Please design the belly half of a crawling toy's trunk, sleeves included; 200,000 a year, indoor use. The outer surface and seam come from styling. Datum: floor under the waist axis, x across, y forward, z up.

- The upper half has a lip 0.8 mm high, 0.8 mm in from the outside. Its bosses, with 1.8 mm pilot holes, end at z = 24.5 at (±11, 13) and (±16, 33).
- Between the halves lies a lever, 2.5 mm thick, its underside at z = 22, with 2.4 mm holes at those four places. It must be clamped.
- A slide switch, 12.7 × 6.9 × 8 mm, sits at (0, 23), face down at z = 8.7. Its 4 × 3 mm knob stands 4 mm out and travels 4 mm along x. A seat under the lever closes over the switch's back at z = 16.75.
- Each hand's root has a blind 4.6 mm hole, open downward and closed at z = 15.6, at (±26.5, 36.7).

A child pulls each hand with 70 N, along a sleeve that slopes down 55°.

Everything this half has to reach lies above it, so I mould it in ABS, parted along the seam, and let all features draw vertically. The skin is 1.5 mm.

Four tubes rise to z = 22 under the lever. Screws go up through them: 1.5 mm of seat and 2.5 mm of lever leave 5.5 mm of a 9.5 mm screw in the upper bosses. The shell's edge stops 0.05 mm short of the seam, so the tubes bear before the skins do. A 0.9 mm deep rebate takes the lip.

A 4.4 mm peg stands in each hand's hole and ends at z = 15.5, 0.1 mm under its roof. A pull down the sleeve lands on the peg's end, and its sideways part on the peg's flank.

The switch drops into a ribbed pocket with 0.1 mm of play and a sloped mouth. The lever's seat, 0.05 mm above its back, keeps it there when the knob is pushed, so it needs no glue. Its slot is about 9 by 4 mm, which gives the knob's 8 mm sweep 0.5 mm at each end.

CAD program (CadQuery, mm):

```python
"""Lower chest."""

import math
import cadquery as cq
from cadquery import Edge, Solid, Vector, Wire

WALL = 1.5
RIB = 1.2
DRAFT = 0.6  # degrees, on bosses, wells and ribs
LEAN = 3  # degrees by which the body shells lean in from their seams
LIP_IN, LIP_H = 0.8, 0.8  # locating lip: its distance from the outside, and its height
PLAY = 0.1
SEAM = 0.05  # each shell stops this short of the seam, so that the screw bosses bear
PILOT_D, CLEAR_D, BOSS_D, WELL_D, TUBE_D = 1.8, 2.4, 4.4, 4.5, 6.9
ARCH = (0, 0, 0.2, 0.5, 0.8, 1, 1)  # where the seams and the five heights stand, across the section
CHEST = [
    (0, 44, 28, 0, -27, 38, 15, 12.5, 11.5, 13.5, 16.5, 24.5, 28, 27.5, 24.5, 21.5),
    (7, 43.5, 27.5, 20, -20.5, 36.5, 16, 12.5, 11, 11.5, 13, 22, 26, 26, 24, 23),
    (12, 42, 26.5, 26, -3, 31.5, 15, 17.5, 14.5, 9.5, 5, 15.5, 20, 21, 17.5, 12),
    (16, 40.5, 25, 25, 12, 27.5, 12, 18, 19.5, 15, 9.5, 12, 15.5, 14.5, 12, 9.5),
    (18.5, 40.5, 22.5, 29, 19.5, 27, 12, 16.5, 17, 17.5, 17.5, 9.5, 16.5, 16.5, 8.5, 4),
    (20.5, 41, 19, 33, 26.5, 22.5, 10, 14.5, 17.5, 15.5, 9.5, 10.5, 14, 16.5, 15, 9.5),
    (22.5, 43.5, 14, 37.5, 33.5, 18, 9, 13, 14, 9.5, 4, 12, 13, 12.5, 10, 8.5),
    (24.5, 47.5, 7, 37, 40, 12.5, 8.5, 12, 13.5, 12.5, 12, 16, 17.5, 16.5, 11.5, 5.5),
    (28, 53, -1, 39, 47, -1, 7, 11, 13.5, 11, 5, 21, 21.5, 20.5, 17, 12.5)]
CHEST_END = -5  # the shell ends here, open toward the waist
WRIST_CUFF = [(0, 0.1, 0.15), (0.5, 0.1, 0.3), (1.1, 0.05, 0.4), (1.6, -0.25, 0.15), (2, -0.7, -0.5)]
CUFF_L = WRIST_CUFF[-1][0]
WRIST, WRIST_BEADS = (30, 43, 9.2), 6
ARM_YAW, ARM_PITCH = 29, 55
CHEST_SCREWS, SHOULDER_SCREWS = (11, 13), (16, 33)  # all four clamp the swing lever
SWITCH_Y, SWITCH_Z = 23, 8.7  # under the chest, its knob about 1.9 proud
WRIST_PEG, WRIST_PEG_TOP, WRIST_PEG_FLOOR = (0, -7.2), 15.5, 9.5  # a cored peg of the lower sleeve
SWITCH_L = 12.7
SWITCH_W = 6.9
SWITCH_KNOB = (4, 3, 4)
SWITCH_TRAVEL = 4
ROLL_Z = 32
ROD_Z = 19.2
ROD_T = 2.5
SWING_Z = ROD_Z + ROD_T + 0.3


def tan(degrees):
    return math.tan(math.radians(degrees))


def pair(x, *rest):
    return [(-x, *rest), (x, *rest)]


def post(at, z0, z1, d):
    """A boss, pin or hole along z: d across at z0, and widening with the draft toward z1."""
    height = abs(z1 - z0)
    return Solid.makeCone(d / 2, d / 2 + height * tan(DRAFT), height, Vector(*at, z0), Vector(0, 0, z1 - z0))


def rod(at, z0, z1, d):
    """A plain round seat or journal along z."""
    return Solid.makeCylinder(d / 2, abs(z1 - z0), Vector(*at, min(z0, z1)))


def drafted(length, width, z0, z1, angle=DRAFT):
    """A block or slot about the switch, of this size at z0, which narrows toward z1."""
    plane = cq.Plane(origin=(0, SWITCH_Y, z0), xDir=(1, 0, 0), normal=(0, 0, z1 - z0))
    return cq.Workplane(plane).rect(length, width).extrude(abs(z1 - z0), taper=angle)


def well(at, seat, mouth):
    """A screw's well, with the hole through its floor."""
    return post(at, seat, mouth, WELL_D).fuse(rod(at, (seat + mouth) / 2, seat - math.copysign(WALL + 0.5, mouth - seat), CLEAR_D))


def blend(rows, s):
    """The row at s on the smooth curve that the rows pull along; s = 0 is the first row."""
    ends = [[2 * a - b for a, b in zip(rows[0], rows[1])], *rows, [2 * a - b for a, b in zip(rows[-1], rows[-2])]]
    i = max(min(int(s), len(rows) - 2), 0)
    t = s - i
    weights = ((1 - t) ** 3, 3 * t ** 3 - 6 * t * t + 4, -3 * t ** 3 + 3 * t * t + 3 * t + 1, t ** 3)
    return [sum(w * row[k] for w, row in zip(weights, ends[i:i + 4])) / 6 for k in range(len(rows[0]))]


def arch(row):
    """The arch of a section below its seams."""
    a, b = Vector(*row[:3]), Vector(*row[3:6])
    heights = [0, *row[11:], 0]
    span = math.hypot((b - a).x, (b - a).y)
    across = [ARCH[0], heights[1] * tan(LEAN) / span, *ARCH[2:5], 1 - heights[5] * tan(LEAN) / span, ARCH[6]]
    return Edge.makeBezier([a + (b - a) * u - Vector(0, 0, h + SEAM) for u, h in zip(across, heights)])


def sections(rows):
    """From cuff to cuff: each arch, and along it the points with the step that leads 1 mm into the wall."""
    rows = [(-r[0], r[1], r[2], -r[3], *r[4:]) for r in rows[:0:-1]] + rows
    for s in [k / 3 for k in range(3 * len(rows) - 2)]:
        curve, next_curve = (arch(blend(rows, s + ds)) for ds in (0, 0.01))
        level = curve.positionAt(1) - curve.positionAt(0)
        level = Vector(level.x, level.y, 0).normalized()
        marks = []
        for t in (0, 0.12, 0.2, 0.3, 0.4, 0.5, 0.6, 0.7, 0.8, 0.88, 1):
            point, along = curve.positionAt(t), curve.tangentAt(t)
            inward = level * (1 - 2 * t) if t in (0, 1) else Vector(0, 0, along.dot(level)) - level * along.z
            normal = along.cross(next_curve.positionAt(t) - point).normalized()
            square = normal.dot(inward)  # where the section meets the wall at a slant, the step leaves its plane
            aside = normal * (math.copysign(max(1 - abs(square) / 0.6, 0), square) * (0 < t < 1 and 0 < s < len(rows) - 1))
            marks.append((point, inward * (1 / max(abs(square), 0.6 if 0 < t < 1 else 0.5)) + aside))
        yield curve, marks


def inner_arch(marks, inset, first, last):
    return Edge.makeSpline(
        [first, *(p + step * inset for p, step in marks[1:-1]), last],
        parameters=[0, 0.12, 0.2, 0.3, 0.4, 0.5, 0.6, 0.7, 0.8, 0.88, 1],
    )


def lines(*points):
    return [Edge.makeLine(p, q) for p, q in zip(points, points[1:])]


def shell(rows):
    """The lower half shell, with a rebate."""
    wires, down = [], Vector(0, 0, -1)
    for curve, marks in sections(rows):
        rims = []
        for (p, step), t in ((marks[0], 0), (marks[-1], 1)):
            tuck = (curve.positionAt(abs(t - LIP_H / curve.Length())) - p).dot(step.normalized()) / step.Length
            rims.append([
                p,
                p + step * (LIP_IN - PLAY),
                p + step * (LIP_IN - 0.05) + down * (LIP_H + PLAY),
                p + step * (WALL + tuck) + down * (LIP_H + PLAY),
            ])
        wires.append(Wire.assembleEdges(
            [curve, *lines(*rims[1]), inner_arch(marks, WALL, rims[0][-1], rims[1][-1]), *lines(*rims[0][::-1])]
        ))
    return Solid.makeLoft(wires)


def room(rows, inset=WALL / 2):
    """All that lies inside a half shell's skin by inset, and on past its seams: bosses are trimmed to it."""
    wires, past_seam = [], Vector(0, 0, 15)
    for _, marks in sections(rows):
        a, b = (p + step * inset for p, step in (marks[0], marks[-1]))
        wires.append(Wire.assembleEdges([inner_arch(marks, inset, a, b), *lines(b, b + past_seam, a + past_seam, a)]))
    return Solid.makeLoft(wires)


def frill(body, plane, lobes, profile, inset):
    """A scalloped band that grows from the outer edge in which a shell ends on that plane. A lobe is centred on each seam."""
    ends = [f for f in body.faces("%PLANE").vals() if abs((f.Center() - plane.origin).dot(plane.zDir)) < 1e-3]
    end = min(ends, key=lambda f: (f.Center() - plane.origin).Length)
    edge = max(end.Edges(), key=lambda e: e.Length())
    chord = (edge.positionAt(1) - edge.positionAt(0)).normalized()
    turn = math.copysign(1, edge.tangentAt(0.5).cross(plane.zDir).dot(edge.positionAt(0.5) - plane.origin))

    def at(t, out, along):
        way = chord * (2 * t - 1) if t in (0, 1) else edge.tangentAt(t).cross(plane.zDir) * turn
        return edge.positionAt(t) + way * out + plane.zDir * along

    wires = []
    for along, valley, crest in profile:
        arcs = []
        for k in range(lobes + 1):
            lo, hi = max(k - 0.5, 0), min(k + 0.5, lobes)
            arcs.append(Edge.makeThreePointArc(
                *[at(u / lobes, crest - (crest - valley) * 4 * (u - k) ** 2, along) for u in (lo, (lo + hi) / 2, hi)]
            ))
        bore = Edge.makeSpline([at(k / 10, -inset, along) for k in range(11)])
        wires.append(Wire.assembleEdges([
            *arcs,
            Edge.makeLine(arcs[-1].positionAt(1), bore.positionAt(1)),
            bore,
            Edge.makeLine(bore.positionAt(0), arcs[0].positionAt(0)),
        ]))
    return Solid.makeLoft(wires)


def wrist_plane(hand, along=-CUFF_L / 2):
    yaw, pitch = math.radians(hand * ARM_YAW), math.radians(ARM_PITCH)
    arm_way = Vector(math.cos(pitch) * math.sin(yaw), math.cos(pitch) * math.cos(yaw), -math.sin(pitch))
    return cq.Plane(
        origin=Vector(hand * WRIST[0], *WRIST[1:]) + arm_way * along,
        xDir=Vector(math.cos(yaw), -math.sin(yaw), 0),
        normal=arm_way,
    )


HANDS = [cq.Location(Vector(hand * WRIST[0], WRIST[1], 0), Vector(0, 0, 1), -hand * ARM_YAW) for hand in (-1, 1)]
CHEST_WELLS = pair(*CHEST_SCREWS) + pair(*SHOULDER_SCREWS)


def chest_half():
    """Shell with its cuffs, open toward the waist."""
    upright = (True, True, False)
    body = cq.Workplane(obj=shell(CHEST)).cut(
        cq.Workplane("XZ", origin=(0, CHEST_END, ROLL_Z)).box(100, 100, 100, centered=upright)
    )
    for hand in (-1, 1):
        body = body.cut(cq.Workplane(wrist_plane(hand)).box(36, 36, 36, centered=upright))
    cuffs = [frill(body, wrist_plane(hand), WRIST_BEADS, WRIST_CUFF, WALL + 0.2) for hand in (-1, 1)]
    for cuff in cuffs:
        body = body.union(cuff)
    return body


SWITCH_SLOT = (SWITCH_KNOB[0] + SWITCH_TRAVEL + 1, SWITCH_KNOB[1] + 1)

x, y = SWITCH_L / 2 + PLAY, SWITCH_W / 2 + PLAY

peg = (
    cq.Workplane(obj=post(WRIST_PEG, WRIST_PEG_TOP, 2, BOSS_D))
    .faces(">Z").edges().chamfer(0.4)
    .cut(post(WRIST_PEG, WRIST_PEG_FLOOR, WRIST_PEG_TOP, PILOT_D))
)

bosses = drafted(2 * (x + RIB + 0.2), 2 * (y + RIB + 0.2), 0, SWITCH_Z + 5)
for at in CHEST_WELLS:
    bosses = bosses.union(post(at, SWING_Z, 0, TUBE_D))
for place in HANDS:
    bosses = bosses.union(peg.val().moved(place))
bosses = bosses.intersect(room(CHEST))

chest = chest_half().union(bosses)
for at in CHEST_WELLS:
    chest = chest.cut(well(at, SWING_Z - WALL, -1))

result = (
    chest
    .cut(drafted(2 * x + 0.12, 2 * y + 0.12, SWITCH_Z + 6, SWITCH_Z))  # the switch's pocket
    .cut(drafted(2 * x + 1.2, 2 * y + 1.2, SWITCH_Z + 5.1, SWITCH_Z + 4.1, 35))  # its lead-in
    .cut(drafted(SWITCH_SLOT[0] + 0.2, SWITCH_SLOT[1] + 0.2, 0, SWITCH_Z + 1))
)
```
